The loose lid of a heated bath is lifted by hand, often with a glove, many times a day.

- The handle stands on the lid's flat steel top and is held from below by two M3 screws, 110 mm apart, which reach 5 mm above that surface.
- The lid weighs about 1.1 kg. Allow for a 50 N tug at mid-grip when it sticks.
- Four fingers, about 75 mm wide and 17 mm thick, must pass under the grip.
- The lid's top may reach 100 °C, and the screws lead more heat up from a bath at 200 °C. The grip must not soften, and should feel cooler than metal.
- Splashes of alcohol, glycol and silicone oil; frequent wiping.
- Keep it under 160 mm long and 40 mm high.
- Yearly need: 2,500.

Heat rules out most thermoplastics, and a metal grip would carry the heat to the hand. Melamine does not melt, conducts poorly and resists wiping with solvents. It is pressed from a weighed charge, which asks for draft and no undercuts.

The shape is a plain arch 136 mm long, 37 mm high and 15 mm thick at the foot, with sides that lean in towards the top. The opening is 92 mm wide at the lid, 88 mm at the top and 29 mm high, with 8 mm radii in its upper corners. The glove sets its size: 1.5 mm thick, it makes the four fingers 20 mm thick and about 87 mm wide, and they pass with 9 mm left above the steel. An opening 19 mm high and 80 mm wide at the top would not let them in, and would keep a bare finger only 2 mm above steel at up to 100 °C; here it has 12 mm.

The bar over the opening is 8 mm deep and about 12.5 mm wide. Taken as a simple beam over 92 mm, a 50 N tug gives 1,150 N·mm on a section modulus of 133 mm³, or about 9 MPa, which is low for this material.

Each solid foot has a 4 mm hole, 7.5 mm deep, for a pressed-in brass M3 insert, because threads cut in melamine would chip.

CAD program (build123d, mm):

```python
"""Handle."""

from build123d import *

HANDLE_X, HANDLE_W, HANDLE_T, HANDLE_H, HANDLE_GAP = 311, 136, 15, 37, 92  # a gloved hand passes under the bar
HANDLE_SCREWS = [(HANDLE_X, y) for y in (-55, 55)]
CUT = Mode.SUBTRACT
KEEP = Mode.INTERSECT


def rods(plane, d, spots, length, taper=0, mode=Mode.ADD):
    with BuildSketch(plane) as sketch, Locations(*spots):
        Circle(d / 2)
    extrude(sketch.sketch, length, taper=taper, mode=mode)


def prism(plane, corners, half, mode=Mode.ADD):
    with BuildSketch(plane) as sketch:
        Polygon(*corners, align=None)
    extrude(sketch.sketch, half, both=True, mode=mode)


HANDLE_ARCH = [(-HANDLE_GAP / 2, 0), (2 - HANDLE_GAP / 2, HANDLE_H - 8), (HANDLE_GAP / 2 - 2, HANDLE_H - 8), (HANDLE_GAP / 2, 0)]


def handle_body():
    half, thick, shoulder = HANDLE_W / 2, HANDLE_T / 2, HANDLE_H - 2
    with BuildPart() as part:
        with BuildSketch(Plane.YZ) as side:
            with BuildLine():
                Polyline((3 - half, shoulder), (-half, 0), *HANDLE_ARCH, (half, 0), (half - 3, shoulder))
                ThreePointArc((half - 3, shoulder), (0, HANDLE_H), (3 - half, shoulder))
            make_face()
            fillet(side.vertices().group_by(Axis.Y)[1], 8)
            fillet(side.vertices().group_by(Axis.Y)[-1], 1.5)
        extrude(amount=HANDLE_T, both=True)
        prism(Plane.XZ, [(-thick, 0), (thick, 0), (thick - 1.5, HANDLE_H + 1), (1.5 - thick, HANDLE_H + 1)], HANDLE_W, KEEP)
    return part.part


with BuildPart() as part:
    add(handle_body())
    rods(Plane.XY, 4, [(0, y) for _, y in HANDLE_SCREWS], 7.5, 0.6, CUT)

result = part.part
```
